Background: the pressure tube of a double-acting air cylinder, in which a 25 mm piston runs 200 mm. Datum: either end face; both ends are the same.

- Each end takes a cover whose spigot reaches 8.5 mm in. From its shoulder the spigot has a 27.2 mm land 1.5 long, a groove 2.2 wide on a 25 mm root with an O-ring 24 x 1.5, then an M27 x 1 thread.
- 224 mm between the covers' inner faces.
- The piston seal is 25.9 mm across when free and enters from one end.
- Screw heads near one end leave a circle of 31 mm.
- Switches outside must sense a magnet in the piston.
- 0.7 MPa inside; end knocks pull with 2.8 kN.
- Filtered air, 0 to 60 °C; 1,200 a year.

A magnet has to be read through the wall, which rules out ordinary steel. Drawn 6063 tube, 30 mm outside, comes with a 25 mm H9 bore that the piston can use as sold, so only the ends are machined. The length is 224 + 2 x 8.5 = 241 mm.

Each end opens with a 20 degree ramp from 28.4 mm, wider than the O-ring at about 28 mm, so the ring is led in and not cut. It then seals in a smooth 27.4 mm seat, ahead of the thread. Behind the thread, a second 20 degree ramp narrows from 26 mm to the bore and leads in the piston seal.

The section at the thread's root carries the knock: 30 mm outside and 27 mm inside gives 134 mm², so 2.8 kN makes 21 MPa. Pressure adds little: 0.7 x 25 / 5 = 3.5 MPa in the plain wall. The tube is anodised.

CAD program (build123d, mm):

```python
"""Barrel."""

import math
from build123d import *

BORE = 25
STROKE = 200
BARREL_D, BARREL_EDGE = 30, 0.2
COVER_THREAD, COVER_PITCH, SPIGOT_L = 27, 1, 8.5  # M27 x 1 with four turns engaged
RING_ROOT_D = 25
RING_GROOVE_W = 2.2
RING_GLAND = 1.2
MOUTH_D, MOUTH_LEAD_D = RING_ROOT_D + 2 * RING_GLAND, 28.4  # the O-ring's seat in the barrel; its ramp starts outside the thickest ring
LAND_L = 1.5
MOUTH_L = LAND_L + RING_GROOVE_W + 0.3
BARREL_THREAD_END = SPIGOT_L + 0.5
THREAD_RUN_OUT, SEAL_RAMP = 2, 20  # run-out, and the angle that leads a seal in
PISTON_L = 10
CARRIER_L = 6
BUMPER_T = 4
STACK_L = CARRIER_L + PISTON_L
CHAMBER_L = STROKE + STACK_L + 2 * BUMPER_T
BARREL_L = CHAMBER_L + 2 * SPIGOT_L


def ramp_length(rise):
    return rise / math.tan(math.radians(SEAL_RAMP))


def outline(points, plane=Plane.XY):
    """A closed half section through points (along the axis, radius), or (radius, along the axis) on Plane.XZ."""
    with BuildSketch(plane) as section:
        with BuildLine():
            Polyline(*points, close=True)
        make_face()
    return section.sketch


def barrel_end():
    """Inside an end of the barrel: (depth, diameter) of the O-ring's mouth, the thread and the ramp down to the bore."""
    core, ramp_x = COVER_THREAD - COVER_PITCH, SPIGOT_L + THREAD_RUN_OUT
    return [(0, MOUTH_LEAD_D), (ramp_length((MOUTH_LEAD_D - MOUTH_D) / 2), MOUTH_D), (MOUTH_L, MOUTH_D), (MOUTH_L + (MOUTH_D - COVER_THREAD) / 2, COVER_THREAD),
            (BARREL_THREAD_END, COVER_THREAD), (BARREL_THREAD_END, core), (ramp_x, core), (ramp_x + ramp_length((core - BORE) / 2), BORE)]


end = [(BARREL_EDGE, BARREL_D / 2), (0, BARREL_D / 2 - BARREL_EDGE), *[(x, d / 2) for x, d in barrel_end()]]
wall = outline([*end, *[(BARREL_L - x, r) for x, r in reversed(end)]])
with BuildPart() as barrel:
    revolve(wall, Axis.X)

result = barrel.part
```
